Behind a round service opening in a robot's upper arm lies the harness, and this piece keeps foundry dust and splash out at the joint between arm and lid. The arm's machined face reaches from the 184 mm opening to 218 mm diameter, the flat lid is 214 mm across, and six M5 screws stand evenly on a 199 mm circle about the same centre. The lid is removed for service; 200 a year.

Two flat faces and a joint that is opened now and then call for a plain sheet gasket. I use 2 mm NBR, laser-cut, and reckon on 1.6 mm once the screws are tight.

The ring runs from the opening's 184 mm to the lid's 214 mm. As cut, it therefore fills the whole overlap, with no rubber hanging into the harness room and none showing outside the lid. Rubber keeps its volume, so at 1.6 mm the band spreads from 15 toward 15 x 2 / 1.6 = 18.75 mm, and up to 1.9 mm swells out at each edge. That does no harm: outside, it still lies on the arm's 218 mm face.

As cut, the band is 15 mm wide with the 199 mm screw circle on its middle. The 5.5 mm holes leave 4.75 mm of rubber on either side, so there is an unbroken seal inside the screws as well as outside them.

The model, in build123d:

```python
"""Arm gasket."""

import math
from build123d import *

CENTRE = [(0, 0)]


def polar(d, angles, at=(0, 0)):
    """Points on a circle: at the given angles, or so many evenly spaced, the first half a step from the x axis."""
    if isinstance(angles, int):
        angles = [(k + 0.5) * 360 / angles for k in range(angles)]
    return [(at[0] + d / 2 * math.cos(math.radians(a)), at[1] + d / 2 * math.sin(math.radians(a))) for a in angles]


def plane(axis, level=0):
    """The sketch plane across an axis. Its coordinates are (y, z), (x, z) or (x, y)."""
    if isinstance(axis, Plane):
        return axis.offset(level)
    return {"x": Plane.YZ.offset(level), "y": Plane.XZ.offset(-level), "z": Plane.XY.offset(level)}[axis]


UPPER_ARM = 870
J3_AT = (0, UPPER_ARM)
CLEAR = {3: 3.4, 4: 4.5, 5: 5.5, 6: 6.6, 8: 9, 10: 11, 12: 13.5, 20: 24}
GASKET = 2
HEAD_MOUTH = 184
HEAD_LID_D = 214
HEAD_LID_SCREWS = polar(199, 6, J3_AT)


def raise_to(sketch, axis, start, end, taper=0, mode=Mode.ADD):
    way = plane(axis, end).origin - plane(axis, start).origin
    extrude(sketch, way.length, dir=way.normalized(), taper=taper, mode=mode)


def discs(axis, d, start, end, points=CENTRE, mode=Mode.ADD):
    with BuildSketch(plane(axis, start)) as sketch:
        with Locations(*points):
            Circle(d / 2)
    raise_to(sketch.sketch, axis, start, end, mode=mode)


def arm_lid_disc(thickness):
    discs("z", HEAD_LID_D, 0, thickness)
    discs("z", CLEAR[5], 0, thickness, [(x, z - UPPER_ARM) for x, z in HEAD_LID_SCREWS], Mode.SUBTRACT)


with BuildPart() as part:
    arm_lid_disc(GASKET)
    discs("z", HEAD_MOUTH, 0, GASKET, mode=Mode.SUBTRACT)

result = part.part
```
